Pressing a button on the side of a vacuum-held probe head lets air under it, so that it can be slid. This part guides the button's stem and forms the seat of the air valve.

Distances run along the stem from the side face of the head's base.
- The base has a bore of 7.25 mm, which is tapped M8 x 0.75 over the first 11.5 mm.
- The stem is 3.95 mm thick and moves 1.5 mm inward. At rest its O-ring, 3.5 x 1 mm, must close against a face 10 mm inside.
- Outside air has to reach the stem's neck, which lies 1.5 to 3.7 mm outside at rest. From there a flat on the stem leads it inward.
- The 10 mm cap on the stem comes within 5.5 mm of the side face and is pressed off centre with about 4 N.
- Outside the base, stay within 6.5 mm of the axis.
- Inside: 200 mbar absolute. Make 200 a year.

One turned piece can be guide, seat and air inlet together. An M8 x 0.75 thread, 10 mm long, screws into the tapped bore and puts the flat inner end where the O-ring closes. Anaerobic adhesive locks the thread and keeps air from leaking in along it. The 4 mm bore leaves the stem 0.05 mm of play. It runs the full 15 mm, because a finger on the rim of a 10 mm cap tilts the stem, and a short guide would let it cock.

The head is 10.5 mm across, inside the 6.5 mm allowed round the axis. It is 5 mm high, so the pressed cap stops 0.5 mm short of it.

A 1.5 mm cross hole, 1.6 mm from the shoulder, meets the stem's neck both at rest and pressed. It lets the air in, and a pin put into it turns the bush during fitting. Brass cuts cleanly to a smooth bore and seat, and runs well against a steel stem; nickel plating protects the outside.

The model, in OpenSCAD:

```openscad
// Valve bush.

$fn = 96;

VALVE_D = 4;
BUSH_L = 10;
BUSH_HEAD = 5;
VENT_Z = 1.6;

HEAD_D = 10.5;
HEAD_CHAMFER = 0.5;
VENT_D = 1.5;
THREAD_D = 8;
ROOT_D = 7;     // thread relief and tip of the chamfer
RELIEF_L = 1.4; // the turned thread ends this far from the shoulder

eps = 0.01;

// Revolves [diameter, z] points about the z axis.
module turned(steps) {
    rotate_extrude()
        polygon(concat(
            [[0, steps[0][1]]],
            [for (s = steps) [s[0] / 2, s[1]]],
            [[0, steps[len(steps) - 1][1]]]
        ));
}

difference() {
    turned([
        // thread with its chamfer and relief
        [ROOT_D, -BUSH_L],
        [THREAD_D, -BUSH_L + (THREAD_D - ROOT_D) / 2],
        [THREAD_D, -RELIEF_L],
        [ROOT_D, -RELIEF_L],
        [ROOT_D, 0],
        // head
        [HEAD_D, 0],
        [HEAD_D, BUSH_HEAD - HEAD_CHAMFER],
        [HEAD_D - 2 * HEAD_CHAMFER, BUSH_HEAD]
    ]);

    translate([0, 0, -BUSH_L - eps])
        cylinder(d = VALVE_D, h = BUSH_L + BUSH_HEAD + 2 * eps);

    // vent and tommy hole
    translate([0, 0, VENT_Z])
        rotate([0, 90, 0])
            cylinder(d = VENT_D, h = 12, center = true);
}
```
